A walking exoskeleton holds each foot in a metal stirrup, and a padded cup keeps the heel in place. This part is the cup's padding, sewn between two cloths of 0.5 mm. The datum is the ankle's axis, midway between the stirrup's sides. Those sides are 104 apart inside, reach 28 before and behind the axis and 24 above it; the stirrup's floor is 25 below. On each side, two screws clamp the outer cloth to the metal, 17 before and behind the axis and 8 above it. Their heads and 12 mm washers stand 3.8 high, and the heel must not feel them. The cup is worn for half an hour at a time and washed often. 200 a year are needed.

The screws set the thickness: 4 mm of foam would just bury heads and washers that stand 3.8 high, while nothing presses on it. Four holes of 12.5 let the 12 mm washers through, so they clamp the outer cloth on metal and not on foam. The inner cloth has the same holes, so under 4 mm the heads would lie only 0.7 below the cup's inner face, and a heel that presses the foam in by that much would feel them. So the foam is 6 thick, and of a firm closed-cell kind, which also soaks up no water in the wash. The heads lie 2.7 deep, and the heel meets them only if it squeezes the foam by 45%. Polyethylene foam of 45 kg/m³ takes about 100 kPa for that; a heel pushed sideways with 100 N, on 20 cm², gives 50. The straight at the middle of the back is 10 long: with 14 the cup would be 108 wide, and would not go between the sides. The designer of the cloths and their binding is asked to follow the foam: the inner cloth 4 shorter and the outer one 2 longer than for foam of 4, and the tape 20 wide instead of 18.

With its cloths the cup is 7 thick, which leaves 90 for the heel between sides 104 apart. In plan the foam is a U: two straight sides of 60, which overlap the stirrup's 56, and a back rounded at about 40. The sides run from 12 below the axis to 64 above, so they cover the stirrup's upper edges and stay clear of its floor. Behind, the foam rises to 75. Its lower edge sweeps up to about 31 above the axis at the two rear corners, and comes down again to 4 below at the middle.

The shape bends one way only, so it is cut flat, about 267 long, and needs no mould.

The model, in CadQuery:

```python
"""Heel cup liner."""

import math
import cadquery as cq

STIRRUP_W = 104
FOAM = 6  # firm and closed-cell; the screws' heads and washers stand 3.8 high in it
CLOTH = 0.5
PAD = FOAM + 2 * CLOTH
CLOTH_WASHER = (4.3, 12, 1.6)
HEEL_X = STIRRUP_W / 2 - PAD
HEEL_SCREWS = [(-17, 8), (17, 8)]
HEEL_ROWS = [(-45, -12, 64), (-28, 30, 72), (0, -4, 75), (28, 30, 72), (45, -12, 64)]  # x, lower edge, upper edge
WELL = CLOTH_WASHER[1] + 0.5
STEP = 4

FRONT_Y = -30
LEG = 60
BEND_R = 40
BEND_X = HEEL_X - BEND_R
BEND_Y = FRONT_Y + LEG


def band_edges(x):
    """Lower and upper edge at x, on the smooth curves through the band's rows."""
    shares = [math.prod((x - o[0]) / (r[0] - o[0]) for o in HEEL_ROWS if o is not r) for r in HEEL_ROWS]
    return sum(s * r[1] for s, r in zip(shares, HEEL_ROWS)), sum(s * r[2] for s, r in zip(shares, HEEL_ROWS))


def stations():
    """Points along the band as (x, y, angle of the outward normal), no more than STEP apart."""
    leg_count = math.ceil(LEG / STEP)
    bend_count = math.ceil(math.pi / 2 * BEND_R / STEP)
    back_count = math.ceil(2 * BEND_X / STEP)
    half = [(HEEL_X, FRONT_Y - 0.4, 0)]
    half += [(HEEL_X, FRONT_Y + LEG * k / leg_count, 0) for k in range(1, leg_count + 1)]
    for k in range(1, bend_count + 1):
        angle = 90 * k / bend_count
        a = math.radians(angle)
        half.append((BEND_X + BEND_R * math.cos(a), BEND_Y + BEND_R * math.sin(a), angle))
    half.append((BEND_X - 2 * BEND_X / back_count, BEND_Y + BEND_R, 90))
    return half + [(-x, y, 180 - angle) for x, y, angle in reversed(half)]


def frame(x, y, angle):
    """An upright rectangle across the band, from its lower to its upper edge."""
    n = cq.Vector(math.cos(math.radians(angle)), math.sin(math.radians(angle)), 0)
    a = cq.Vector(x, y, 0) + n * (CLOTH - 1.5)
    b = cq.Vector(x, y, 0) + n * (CLOTH + FOAM + 1.5)
    low, high = (cq.Vector(0, 0, z) for z in band_edges(x))
    return cq.Wire.makePolygon([a + low, b + low, b + high, a + high], close=True)


inner, outer = CLOTH, CLOTH + FOAM
bottom = min(r[1] for r in HEEL_ROWS) - 20
top = max(r[2] for r in HEEL_ROWS) + 20

# The foam's U, taller than the finished liner
body = (
    cq.Workplane("XY", origin=(0, 0, bottom))
    .moveTo(HEEL_X + outer, FRONT_Y)
    .lineTo(HEEL_X + outer, BEND_Y)
    .tangentArcPoint((BEND_X, BEND_Y + BEND_R + outer), relative=False)
    .lineTo(-BEND_X, BEND_Y + BEND_R + outer)
    .tangentArcPoint((-HEEL_X - outer, BEND_Y), relative=False)
    .lineTo(-HEEL_X - outer, FRONT_Y)
    .lineTo(-HEEL_X - inner, FRONT_Y)
    .lineTo(-HEEL_X - inner, BEND_Y)
    .tangentArcPoint((-BEND_X, BEND_Y + BEND_R + inner), relative=False)
    .lineTo(BEND_X, BEND_Y + BEND_R + inner)
    .tangentArcPoint((HEEL_X + inner, BEND_Y), relative=False)
    .lineTo(HEEL_X + inner, FRONT_Y)
    .close()
    .extrude(top - bottom)
)

# Curved lower and upper edges
edges = cq.Solid.makeLoft([frame(*s) for s in stations()])
body = body.intersect(cq.Workplane(obj=edges))

# Wells for the screws' washers, through both legs
wells = cq.Workplane("YZ").pushPoints(HEEL_SCREWS).circle(WELL / 2).extrude(STIRRUP_W / 2 + 5, both=True)

result = body.cut(wells)
```
